An optical fibre cable runs off a drum through an eye that travels to and fro in front of it. The eye steers the cable in both directions, winding and paying out.

- Cable: 1.5 mm thick, 5 N pull, up to 1.5 m/s. No edge may bend it tighter than 15 mm radius.
- It meets the eye at up to 46 degrees from the eye's axis on the drum side, and up to about 42 degrees on the other.
- The eye is held in an acetal carriage, in a bore of 15.92 that is 24 long and open at both ends. It may stand out 3 mm at each end.
- Grit and water come in with the cable.
- 20 a year.

The cable slides over this piece at an angle all its life, so the inside is one smooth curve. A 5 mm throat opens both ways with a 15 mm radius.

Each bell is 11 long. Its surface there has turned through asin(11/15) = 47 degrees, which covers the 46 the cable needs, with only a degree to spare, so the bell must not be made shorter. A bell for a full 90 degrees would need a 35 mm mouth, far too large for the carriage. As it is, the mouth is 14.6 wide inside a 16 mm body. Both ends are alike, so it cannot go in the wrong way round.

The outside is a plain cylinder, 16 × 24, pressed 0.08 tight into the acetal. It is turned from 6061, polished, and hard anodised so that a gritty cable does not saw a groove into it.

The model, in OpenSCAD:

```openscad
// Fibre eye. Polished and hard anodised; the fibre may meet it at 47 degrees, and does at 46 from the drum's bare core and about 42 at the stroke's ends.

$fn = 96;
eps = 0.01;

FIBRE_BEND = 15;
FIBRE_THROAT = 5;
FIBRE_BELL = 11;
FIBRE_EYE = [16, 24];

d = FIBRE_EYE[0];
length = FIBRE_EYE[1];
chamfer = 0.3;
arc_steps = 48;

// The profile of a piece that is alike at both ends, from its upper half.
function mirrored(side) = concat(
    side,
    [for (k = [len(side) - 1 : -1 : 0]) [side[k][0], -side[k][1]]]
);

// A throat that opens both ways with the fibre's bending radius: z of the throat's end, z of the mouth.
module bell_mouths(throat, mouth) {
    sweep = asin((mouth - throat) / FIBRE_BEND);
    flare = FIBRE_THROAT / 2 + FIBRE_BEND * (1 - cos(sweep));
    rotate_extrude()
        polygon(mirrored(concat(
            [[0, mouth + eps], [flare, mouth + eps]],
            [for (k = [arc_steps : -1 : 0])
                let (a = sweep * k / arc_steps)
                [FIBRE_THROAT / 2 + FIBRE_BEND * (1 - cos(a)), throat + FIBRE_BEND * sin(a)]]
        )));
}

module eye() {
    difference() {
        rotate_extrude()
            polygon(mirrored([
                [0, length / 2],
                [d / 2 - chamfer, length / 2],
                [d / 2, length / 2 - chamfer]
            ]));
        bell_mouths(length / 2 - FIBRE_BELL, length / 2);
    }
}

eye();
```
